Holds both left motors of a 78 g quadcopter out from its body. Datum: floor at the craft's centre; x forward, y left, z up; mm.

- Motor axes: (±48.5, 48.5). Each motor sits in a rubber sleeve, 10.5 across and 9.1 high, standing on z 16.1. Its end cap reaches down to z 15.7.
- Two 0.6 leads run from each end cap into the body.
- The body's wall, y 16.45 to 17.7, has slots open at the top: x 9.25 to 17.35 above z 11.4, and x -17.87 to -9.77 above z 14.7. A cover later closes them 3.0 higher. Below z 6.0 the wall's outer face slopes in, to y 17.3 at z 2.0.
- Screws of 1.4 from below, into body faces at z 6.2, (0, 23.4) and (-7.8, 23.4), and at z 5.4, (22.7, 19.3) and (-28.9, 18.4). At the first two, the body's bosses, 4.5 across, stand from z 6.2 to 10.0.
- The craft stands on this part.
- Raised pips tell the propellers apart: one on each blade at the front left motor, two at the rear left. Each arm bears the same number.
- Loads: 0.31 N lift a motor, 18 N downward when propellers are fitted, 1 m falls.
- Yearly: 50,000.

Lift is small, but a slender arm still bends: a solid nylon rail of 3.1 × 2.7 mm, 45 mm long, would give 0.9 mm at 0.31 N. So each arm is a truss, with that rail on top, two rails of 1.8 × 2.7 mm below and two pairs of struts. PA6 bends far before it breaks, though the fall is to be tested, and injection moulding makes both arms as one piece.

The lower rails and the cups' undersides lie in one rising plane. The cups open upward. The leads' groove, 1.6 mm wide and 1.8 mm deep, opens downward, so neither needs a slide. Nips 1.1 mm apart pinch the two leads.

An anvil in each cup stands 0.1 mm below the end cap and takes the 18 N. The upper rails end in tenons with a barb 0.8 mm deep behind the body's wall. The cover keeps them from lifting out. The two corner screw bosses reach down to z 0 as feet.

CAD program (CadQuery, mm):

```python
"""Left frame."""

import math
import cadquery as cq

SHUT_OFF = math.tan(math.radians(3))  # the lean of faces beside which a mould's halves shut on each other
Z = cq.Vector(0, 0, 1)
ROTOR_XY = 48.5
ROTORS = [("front left", 1, 1, -1), ("front right", 1, -1, 1), ("rear right", -1, -1, -1), ("rear left", -1, 1, 1)]
PIPS = {-1: 1, 1: 2}
PIP_D = 0.9
PIP_H = 0.25
PIP_PITCH = 1.6
ARM_PIP = 9.0  # each arm bears the pips of its propeller
MOTOR_Z = 16.7
CAP_OUT = 1.0
SLEEVE_LIP = 0.6
SEAT_Z = MOTOR_Z - SLEEVE_LIP
CUP_TOP, CUP_TOP_D, CUP_FOOT_D, CUP_BORE = 25.5, 11.5, 12.0, 10.2
CUP_FLOOR, CUP_POCKET_D, CUP_LEAD, ANVIL_D, ANVIL_GAP = 0.8, 7.6, 0.5, 2.2, 0.1
CHEEK_REACH, CHEEK_DROP = 6.6, 6.0  # the cheeks of the lead slot reach so far from the motor, so far under the upper rail's top
KEEL_Z, KEEL_RISE = 13.1, 0.39
LOWER_W, LOWER_H, LOWER_SPREAD = 1.8, 2.7, 4.7
UPPER_W, UPPER_H, UPPER_Z = 3.1, 2.7, 24.3
GROOVE_W, GROOVE_H = 1.6, 1.8
NIPS, NIP_D, NIP_GAP = (12, 24, 36), 0.9, 1.1  # they pinch the motor's leads in the groove
ROOT_Y, CROTCH, CROTCH_R = 19.0, (-4.2, 23.4), 12.0
ARMS = {1: dict(root=(14.0, 15.1), corner=(22.7, 19.3), seat=11.4, struts=[(1, 14.5, 10.5, 3.8), (1, 30.5, 37.5, 3.2), (-1, 14.5, 11.5, 3.8), (-1, 29.5, 31, 3)]),
        -1: dict(root=(-14.5, 18.0), corner=(-28.9, 18.4), seat=14.7, struts=[(1, 17, 13.5, 3.4), (1, 29.5, 33.5, 2.4), (-1, 17.5, 12, 3.4), (-1, 29, 28, 2.6)])}
TENON_IN, TENON_OUT, TENON_H, SHOULDER, SHOULDER_H, SHOULDER_Y = 2.9, 5.0, 2.9, 0.9, 1.7, 18.8
TENON_BARB, TENON_BARB_W, TENON_BARB_L, LATCH_PLAY = 0.8, 4.4, 1.8, 0.15
BOSS_D = 4.5
MID_BOSSES, MID_FOOT, MID_JOINT, MID_TOP = [(0, 23.4), (-7.8, 23.4)], 2.1, 6.2, 10.0
WEB_Z = 4.3
TOE_Z, TOE_REACH = 3.0, (0.4, 1.2)  # behind, it stops short of the mould's steel that shapes the rear tenon's underside
CORNER_JOINT = 5.4
SCREW_CLEAR = 1.6
HEAD_ROOM = 2.9
MID_SEAT, CORNER_SEAT = 4.7, 3.3
BELLY_Z = 2.0
WAIST_Z, WAIST_Y, BELLY_Y = 6.0, 17.7, 17.3
BAY_Y = 16.45


def block(x0, x1, y0, y1, z0, z1):
    return cq.Workplane("XY", origin=(x0, y0, z0)).box(x1 - x0, y1 - y0, z1 - z0, centered=False)


def oblong(x0, x1, y0, y1):
    return [(x0, y0), (x1, y0), (x1, y1), (x0, y1)]


def grown(outline, by):
    """The outline with every side moved outward."""
    corners = [cq.Vector(x, y) for x, y in outline]
    turn = math.copysign(1, sum(a.cross(b).z for a, b in zip(corners, corners[1:] + corners[:1])))
    normals = [(b - a).normalized().cross(Z) * turn for a, b in zip(corners, corners[1:] + corners[:1])]
    moved = [p + (m + n) * (by / (1 + m.dot(n))) for p, m, n in zip(corners, normals[-1:] + normals, normals)]
    return [(p.x, p.y) for p in moved]


def ruled(*sections):
    wires = [cq.Wire.makePolygon(points, close=True) for points in sections]
    return cq.Workplane(obj=cq.Solid.makeLoft(wires, True))


def tapered(outline, *levels):
    """An outline carried through levels (z, growth)."""
    return ruled(*([cq.Vector(x, y, z) for x, y in grown(outline, by)] for z, by in levels))


def upright(outline, z0, z1):
    return cq.Workplane("XY", origin=(0, 0, z0)).polyline(outline).close().extrude(z1 - z0)


def lengthwise(profile, x0, x1):
    """A profile of (y, z) drawn along x."""
    return cq.Workplane("YZ", origin=(x0, 0, 0)).polyline(profile).close().extrude(x1 - x0)


def turned(at, *rows):
    """A round solid standing at (x, y), from rows of (diameter, z)."""
    profile = [(0, rows[0][1]), *((d / 2, z) for d, z in rows), (0, rows[-1][1])]
    return cq.Workplane("XZ", origin=(at[0], at[1], 0)).polyline(profile).close().revolve(360, (0, 0, 0), (0, 1, 0))


def keel(point, lift=0.0):
    """The point in the plane of the lower rails' undersides."""
    return cq.Vector(point.x, point.y, KEEL_Z + KEEL_RISE * (point.y - ROTOR_XY) + lift)


def keel_slab(low, high):
    return lengthwise([(y, keel(cq.Vector(0, y), lift).z) for y, lift in ((-10, low), (80, low), (80, high), (-10, high))], -80, 80)


def arm_axes(end):
    """The motor's centre, the way along the upper rail to the body, and the way across it to the inner rail."""
    centre = cq.Vector(end * ROTOR_XY, ROTOR_XY)
    along = (cq.Vector(ARMS[end]["root"][0], ROOT_Y) - centre).normalized()
    return centre, along, along.cross(Z) * end


def rail_at_y(end, y):
    return (y - ROTOR_XY) / arm_axes(end)[1].y


def rail_point(end, s, side=0.0, down=0.0):
    """A point of the upper rail: s from the motor, side toward the inner rail, down from its top."""
    centre, along, inward = arm_axes(end)
    top = UPPER_Z + (ARMS[end]["root"][1] - UPPER_Z) * (s - CHEEK_REACH) / (rail_at_y(end, ROOT_Y) - CHEEK_REACH)
    return centre + along * s + inward * side + Z * (top - down)


def rail_bar(end, width, top, bottom, s0, s1):
    section = [rail_point(end, s0, side * width / 2, down) for side, down in ((1, top), (-1, top), (-1, bottom), (1, bottom))]
    way = rail_point(end, s1) - rail_point(end, s0)
    return cq.Workplane(obj=cq.Solid.extrudeLinear(cq.Wire.makePolygon(section, close=True), [], way))


def lower_rail(end, side):
    """Where a lower rail leaves the cup, and where it is bound for."""
    centre, _, inward = arm_axes(end)
    return centre + inward * side * LOWER_SPREAD, cq.Vector(*(CROTCH if side > 0 else ARMS[end]["corner"]))


def lower_outline(*path):
    """The outline of a lower rail: along the right of its path, then back along the left."""
    normals = [(b - a).normalized().cross(Z) for a, b in zip(path, path[1:])]
    mitres = [(m + n) * (LOWER_W / 2 / (1 + m.dot(n))) for m, n in zip(normals[:1] + normals, normals + normals[-1:])]
    right = [p + m for p, m in zip(path, mitres)]
    left = [p - m for p, m in zip(path, mitres)]
    return [(p.x, p.y) for p in right + left[::-1]]


def strut_flank(end, strut, edge):
    """One upright flank of a strut: its top and underside in the upper rail, then its underside and top in the lower rail."""
    side, upper, lower, width = strut
    start, goal = lower_rail(end, side)
    way = (goal - start).normalized()
    head = rail_point(end, upper + edge * width / 2, side * (UPPER_W / 2 - 0.3))
    foot = start + way * (lower + edge * width / 2)
    out = cq.Vector(foot.x - head.x, foot.y - head.y)
    out = out * (1 / abs(out.cross(way).z))
    return [head - Z * 0.05, head - Z * (UPPER_H - 0.35), keel(foot - out * 0.7, LOWER_H - 0.8), keel(foot + out * 0.5, LOWER_H - 0.1)]


def beside_cup(end, width, s0, s1):
    centre, along, inward = arm_axes(end)
    corners = [centre + along * s + inward * side * width / 2 for s, side in ((s0, 1), (s1, 1), (s1, -1), (s0, -1))]
    return [(p.x, p.y) for p in corners]


def past_cheeks(end):
    """The room past the plane in which the two cheeks of a cup's lead slot end, facing the body."""
    plane = cq.Plane(rail_point(end, CHEEK_REACH, down=CHEEK_DROP), normal=arm_axes(end)[1] - Z * SHUT_OFF)
    return cq.Workplane(plane).rect(80, 80).extrude(40)


def tenon_x(end):
    return rail_point(end, rail_at_y(end, WAIST_Y - 0.2)).x


def tenon_span(end, margin=0.0):
    """The tenon's two ends along x: it reaches further on the side of the barb."""
    return sorted((tenon_x(end) - end * (TENON_IN + margin), tenon_x(end) + end * (TENON_OUT + margin)))


def barb_x(end):
    return tenon_x(end) + end * (TENON_OUT - TENON_BARB_W / 2)


def lead_groove(end):
    return rail_bar(end, GROOVE_W, UPPER_H - GROOVE_H, UPPER_H + 3, CHEEK_REACH - 0.3, rail_at_y(end, 14))


def crotch_web():
    """The web that ties the two middle bosses to the inner rails."""
    (x1, y), (x0, _) = MID_BOSSES
    return [(x0, y - 1), (x1, y - 1), (x1 + 1.2, y + 3.2), (CROTCH[0], y + 2.2), (x0 - 0.9, y + 3.2)]


def toe():
    """The plate from the middle bosses to the foot of the body's wall, in line with the inner rails."""
    (x1, y), (x0, _) = MID_BOSSES
    return oblong(x0 - TOE_REACH[0], x1 + TOE_REACH[1], BELLY_Y, y - 0.5)


def pip(at):
    return turned((at.x, at.y), (PIP_D + 0.1, at.z - 0.35), (PIP_D - 0.3, at.z + PIP_H))


def arm_pips(side):
    spots = [rail_point(end, ARM_PIP + k * PIP_PITCH) for _, end, y, sense in ROTORS if y == side for k in range(PIPS[sense])]
    return [pip(cq.Vector(p.x, side * p.y, p.z)) for p in spots]


def frame_screws():
    """Each screw's place, and the heights of its boss's foot, of the seat of its head and of the joint."""
    return [*((at, MID_FOOT, MID_SEAT, MID_JOINT) for at in MID_BOSSES), *((arm["corner"], 0, CORNER_SEAT, CORNER_JOINT) for arm in ARMS.values())]


def frame_screw_holes():
    return [turned(at, (HEAD_ROOM + 0.08, foot - 0.5), (HEAD_ROOM, seat), (SCREW_CLEAR + 0.05, seat), (SCREW_CLEAR, joint)) for at, foot, seat, joint in frame_screws()]


def side_frame():
    """The left one, without its pips."""
    # Lower rails: the inner ones run into each other in a curve
    inner = lower_outline(lower_rail(1, 1)[0], cq.Vector(*CROTCH), lower_rail(-1, 1)[0])
    frame = upright(inner, -5, 25)
    for (x, y), radius in ((inner[1], CROTCH_R - LOWER_W / 2), (inner[4], CROTCH_R + LOWER_W / 2)):
        frame = frame.edges(cq.selectors.NearestToPointSelector((x, y, 10))).fillet(radius)
    for end in ARMS:
        frame = frame.union(upright(lower_outline(*lower_rail(end, -1)), -5, 25))
    frame = frame.intersect(keel_slab(0, LOWER_H))

    for end, arm in ARMS.items():
        centre, seat = arm_axes(end)[0].toTuple(), arm["seat"]
        cup = turned(centre, (CUP_FOOT_D, 10), (CUP_TOP_D, CUP_TOP))
        cheeks = tapered(beside_cup(end, UPPER_W + 0.1, 4, 8), (UPPER_Z + 0.2, 0), (10, 0.25)).cut(past_cheeks(end))
        frame = frame.union(cup.cut(keel_slab(-10, 0))).union(cheeks.cut(keel_slab(-10, 0)))
        upper = rail_bar(end, UPPER_W, 0, UPPER_H, CHEEK_REACH - 0.5, rail_at_y(end, 15))
        frame = frame.union(upper.cut(block(-80, 80, 0, WAIST_Y - 0.2, -10, 50)))
        for strut in arm["struts"]:
            frame = frame.union(ruled(strut_flank(end, strut, -1), strut_flank(end, strut, 1)))

        # The upper rail ends in a tenon: its shoulders bear on the body's wall, and its barb drops behind it, where the cover keeps it down
        frame = frame.union(block(*tenon_span(end), BAY_Y + 0.05, WAIST_Y - 0.1, seat, seat + TENON_H))
        frame = frame.union(block(*tenon_span(end), BAY_Y + 0.05, WAIST_Y, seat, seat + SHOULDER_H))
        frame = frame.union(block(*tenon_span(end, SHOULDER), WAIST_Y - 0.03, SHOULDER_Y, seat, seat + SHOULDER_H))
        face = BAY_Y - LATCH_PLAY
        barb = [(BAY_Y + 0.2, seat), (face, seat), (face, seat - TENON_BARB), (face - 0.7, seat - TENON_BARB), (face - TENON_BARB_L, seat + 0.1),
                (face - TENON_BARB_L, seat + 1.2), (face - 1.1, seat + TENON_H), (BAY_Y + 0.2, seat + TENON_H)]
        frame = frame.union(lengthwise(barb, barb_x(end) - TENON_BARB_W / 2, barb_x(end) + TENON_BARB_W / 2))

        bore = turned(centre, (CUP_POCKET_D - 0.15, 10), (CUP_POCKET_D, SEAT_Z), (CUP_BORE - 0.2, SEAT_Z), (CUP_BORE, CUP_TOP - CUP_LEAD),
                      (CUP_BORE + CUP_LEAD + 0.1, CUP_TOP + 0.1))
        slot = tapered(beside_cup(end, GROOVE_W - 0.1, 2, 8), (10, 0), (CUP_TOP + 0.1, 0.15)).cut(past_cheeks(end))
        frame = frame.cut(bore.cut(keel_slab(-10, CUP_FLOOR))).cut(slot.cut(keel_slab(-10, CUP_FLOOR))).cut(lead_groove(end))

        # An anvil under the motor's end cap takes the push when a propeller is put on
        anvil = turned(centre, (ANVIL_D + 0.15, 10), (ANVIL_D, MOTOR_Z - CAP_OUT - ANVIL_GAP))
        frame = frame.union(anvil.cut(keel_slab(-10, CUP_FLOOR / 2)))
        nips = [rail_point(end, s, side * (NIP_GAP + NIP_D) / 2, UPPER_H) for s in NIPS for side in (1, -1)]
        for p in nips:
            frame = frame.union(turned((p.x, p.y), (NIP_D - 0.5, p.z + 0.2), (NIP_D - 0.03, p.z + 0.5), (NIP_D, p.z + GROOVE_H + 0.3)))

    frame = frame.union(upright(crotch_web(), WEB_Z, MID_JOINT))
    body = lengthwise([(0, BELLY_Z), (BELLY_Y, BELLY_Z), (WAIST_Y, WAIST_Z), (0, WAIST_Z)], -20, 20)
    frame = frame.union(upright(toe(), TOE_Z, WEB_Z + 0.1).cut(body))
    for at, foot, _, joint in frame_screws():
        frame = frame.union(turned(at, (BOSS_D - 0.1, foot), (BOSS_D, keel(cq.Vector(*at), 0.4).z), (BOSS_D - 0.1, joint)))
    for at in MID_BOSSES:
        frame = frame.cut(turned(at, (BOSS_D + 0.15, MID_JOINT), (BOSS_D + 0.3, MID_TOP)))
    for hole in frame_screw_holes():
        frame = frame.cut(hole)
    return frame


frame = side_frame()
for mark in arm_pips(1):
    frame = frame.union(mark)

result = frame
```
